This plate joins a NEMA 23 stepper to a linear stage, and 150 are needed yearly. Positions are (y, z) from the motor axis; the bench is 49 mm below it. The motor has a 38.1 mm pilot and four M4 screws on a 47.14 mm square. On the stage side, four 8 mm posts stand on a 54 mm circle at 0, 90, 180 and 270 degrees, held by M4 bolts whose heads lie under the motor's flange. A cover tube of 40 mm outside diameter must be held square and in line with the motor. A connector housing, 20 wide, touches the stage side from y = -25 to -5 and z = -40 to -11. It takes an M3 screw at (-21.5, -14.5) and a 3 mm dowel at (-9, -26). The motor leads pass at about (12, -34). The motor weighs 1.3 kg and gives 1.2 N m. Indoor use.

Tube and motor must share an axis, so both bores are milled in one set-up in 6061 plate. A black anodised finish protects it.

The plate is 8 mm thick. That gives the motor's M4 holes two diameters of thread, and lets the post bolts' heads sink 5 mm, below the motor's face, with 3 mm of metal under them. The housing screw is sunk for the same reason.

The pilot bore is 38.13 mm. Behind it a 40 mm seat, 5 mm deep, takes the tube. Its floor holds the tube square, and an M3 set screw from the top edge keeps it there.

The outline is a 64 mm square, which covers the motor's flange. An 18 mm wide leg goes on down to 43 mm below the axis, behind the housing. It is a leg and not a deeper plate, so that the motor leads can pass under the square beside it.

The model, in CadQuery:

```python
"""Motor plate. x = 0 lies on the posts; the other face is the NEMA 23 seat.
y = 0 is the stage's middle and z = 0 the bench, so the motor axis lies at y = -37.5, z = 49."""

import cadquery as cq

TRACK = 37.5  # from the stage's middle to the motor axis
AXIS_Y, AXIS_Z = -TRACK, 49  # motor axis
LEAD_IN = 0.5
CLEAR = {2: 2.4, 3: 3.4, 4: 4.5, 5: 5.5, 6: 6.6}
COUNTERBORE = {3: 6, 4: 7.5, 5: 9.5, 6: 12}
REAM_STOCK, REAM_ROOM = 0.2, 0.5
DOWEL_FIT = 0.02
DOWEL_MOUTH = 0.6
PLATE_X, PLATE_T, PLATE_W, PLATE_R, LEG_W, LEG_Z = 80, 8, 64, 5, 18, 6
STANDOFF_R = 27
BOLT_SUNK = 5
TUBE_D = 40
TUBE_SUNK = 5
LOCK_X, LOCK_U = 82.5, -8.5  # set screw that holds the tube on the floor of its seat
MOTOR_HOLES = 47.14
MOTOR_PILOT = 38.1
HOUSING_SCREW, HOUSING_SEAT, HOUSING_DOWEL = (-59, 34.5), 4.5, (-46.5, 23)

AXIS = (AXIS_Y, AXIS_Z)


def plate_blank():
    near, low = AXIS_Y - PLATE_W / 2, AXIS_Z - PLATE_W / 2
    # The leg that carries the connector housing
    leg = (
        cq.Workplane("YZ", origin=(0, near, LEG_Z))
        .rect(LEG_W, AXIS_Z - LEG_Z, centered=False)
        .extrude(PLATE_T)
    )
    inner_corner = cq.selectors.NearestToPointSelector((PLATE_T / 2, near + LEG_W, low))
    return (
        cq.Workplane("YZ", origin=(0, *AXIS))
        .rect(PLATE_W, PLATE_W)
        .extrude(PLATE_T)
        .edges("|X")
        .fillet(PLATE_R)
        .union(leg)
        .edges("|X")
        .edges(inner_corner)
        .fillet(4.5)
        .edges("|X")
        .edges("<Z")
        .fillet(1.5)
    )


LOCK_THREAD = 17
SMALL_DOWEL_D = 3
SMALL_DOWEL_HOLE = 4.2
PILOT_BORE, PILOT_EDGE = MOTOR_PILOT + 0.03, 0.3

motor_face = cq.Workplane("YZ", origin=(PLATE_T, *AXIS))
tube_face = cq.Workplane("ZY", origin=(0, *AXIS))
lock_face = cq.Workplane("XY", origin=(LOCK_X - PLATE_X, AXIS_Y + LOCK_U, AXIS_Z + PLATE_W / 2))
screw_face = cq.Workplane("YZ", origin=(PLATE_T, *HOUSING_SCREW))
dowel_face = cq.Workplane("ZY", origin=(0, *HOUSING_DOWEL))

plate = (
    plate_blank()
    .copyWorkplane(motor_face)
    .pushPoints([(0, 0)])
    .cskHole(PILOT_BORE, PILOT_BORE + 2 * PILOT_EDGE, 90)
    .copyWorkplane(tube_face)
    .pushPoints([(0, 0)])
    .cskHole(TUBE_D, TUBE_D + 2 * LEAD_IN, 90, TUBE_SUNK)
    .copyWorkplane(motor_face)
    .rarray(MOTOR_HOLES, MOTOR_HOLES, 2, 2)
    .hole(4)
    .copyWorkplane(motor_face)
    .polarArray(STANDOFF_R, 0, 360, 4)
    .cboreHole(CLEAR[4], COUNTERBORE[4], BOLT_SUNK)
    .copyWorkplane(lock_face)
    .pushPoints([(0, 0)])
    .hole(3, LOCK_THREAD)
)

# Screw and dowel for the connector housing
plate = (
    plate.copyWorkplane(screw_face)
    .pushPoints([(0, 0)])
    .cboreHole(CLEAR[3], COUNTERBORE[3], PLATE_T - HOUSING_SEAT)
    # Blind dowel hole with a lead-in, drilled a little deeper
    .copyWorkplane(dowel_face)
    .pushPoints([(0, 0)])
    .cskHole(SMALL_DOWEL_D - DOWEL_FIT, SMALL_DOWEL_D + DOWEL_MOUTH, 90, SMALL_DOWEL_HOLE)
    .copyWorkplane(dowel_face)
    .pushPoints([(0, 0)])
    .hole(SMALL_DOWEL_D - REAM_STOCK, SMALL_DOWEL_HOLE + REAM_ROOM)
)

result = plate
```
